- The fixed drum at the centre of a prosthetic knee. A brake grips it, and the knee swings round it through 145°.
- It stands between two frame ears 30 mm apart. Measure from the middle plane.
- A steel axle runs through it with an involute serration: 26 teeth, module 0.5, 25°, 14.02 mm over the tips, 0.02 mm oversize on the flanks. Its teeth are full from 8.8 mm outward on each side. No backlash is allowed.
- Two PTFE-fabric bushes, 18 mm bore, run on it from 7 to 15 mm on each side.
- A bronze brake liner, 18 mm bore and 13 mm wide, sits at the middle. It must carry nothing while the knee swings.
- Loads: 50 Nm of braking; 2,240 N of body weight, off centre.
- Sweat and damp. 2,000 a year.

One piece has to be bearing journal and brake track, in sweat, so I use stainless 420: turned, broached, hardened, then ground on a serrated arbor so that the outside runs true to the teeth.

The journals are 17.97 mm, 0.03 mm under the bushes. That must hold with the axle in: its press fit swells them by about 0.02 mm, most of their play. So the grinding arbor has the axle's oversize teeth and its plain middle, and is pressed in as the axle will be. The track between them is 17.92 mm and 13.6 mm wide. That extra step down keeps the liner free while the bushes carry the weight, and the width clears the 13 mm liner.

The bore is the axle's serration at nominal size, between 12.2 and 14 mm, so the oversize axle presses in tight. At the 6.5 mm pitch radius, 50 Nm is 7.7 kN. Over 26 teeth, 0.9 mm high and 12.4 mm long in all, that is about 27 MPa. The wall over the tooth spaces is still 2 mm. A length of 29.96 mm slides between the ears with 0.04 mm to spare.

The model, in build123d:

```python
"""Brake drum."""

import math
from build123d import *

GAP_HALF = 15  # half the gap between the frame's ears
LEAD = 0.3  # lead-in of bores and shafts
SLIDING = 0.04
JOURNAL = 0.03
TEETH = 26
TOOTH_MODULE = 0.5
TOOTH_ANGLE = 25
AXLE_HOLE = (12.2, 14)
DRUM_D, DRUM_PLAY = 18, 0.08  # the drum has a journal at each end; the track between them is so much under the liner's bore
SLOT_HALF = 6.8
BAND_BORE = 20
BOTTOM = (Align.CENTER, Align.CENTER, Align.MIN)


def polar(centre, radius, angle):
    return centre[0] + radius * math.cos(math.radians(angle)), centre[1] + radius * math.sin(math.radians(angle))


def flank(diameter, tight=0):
    """Half the angle that a tooth of the serration spans on a diameter."""
    pitch_d, pressure = TOOTH_MODULE * TEETH, math.radians(TOOTH_ANGLE)
    roll = math.acos(pitch_d * math.cos(pressure) / diameter)
    return math.degrees((math.pi * TOOTH_MODULE / 2 + tight) / pitch_d + math.tan(pressure) - pressure - math.tan(roll) + roll)


def serration(root, tip, tight=0):
    """The section of the serration between two diameters, with a tooth on +x."""
    left, right = ([polar((0, 0), d / 2, side * flank(d, tight)) for d in (root, (root + tip) / 2, tip)] for side in (1, -1))
    with BuildSketch() as tooth:
        with BuildLine():
            ThreePointArc(*right)
            ThreePointArc(right[2], (tip / 2, 0), left[2])
            ThreePointArc(*left[::-1])
            Polyline(left[0], (root / 4, 0), right[0])
        make_face()
    with BuildSketch() as section:
        Circle(root / 2)
        with PolarLocations(0, TEETH):
            add(tooth.sketch)
    return section.sketch


DRUM_LENGTH = 2 * GAP_HALF - SLIDING


def ring(bore, outside, length, lead=0):
    """A plain ring standing on z = 0."""
    with BuildPart() as part:
        Cylinder(outside / 2, length, align=BOTTOM)
        if bore:
            Hole(bore / 2)
        if lead:
            chamfer(part.edges().filter_by(GeomType.CIRCLE), lead)
    return part.part


with BuildPart() as drum:
    Cylinder((DRUM_D - JOURNAL) / 2, DRUM_LENGTH)
    chamfer(drum.edges().filter_by(GeomType.CIRCLE), LEAD)
    with Locations((0, 0, -SLOT_HALF)):  # the track
        add(ring(DRUM_D - DRUM_PLAY, BAND_BORE, 2 * SLOT_HALF), mode=Mode.SUBTRACT)
    with BuildSketch():
        add(serration(*AXLE_HOLE))
    extrude(amount=GAP_HALF, both=True, mode=Mode.SUBTRACT)

result = drum.part
```
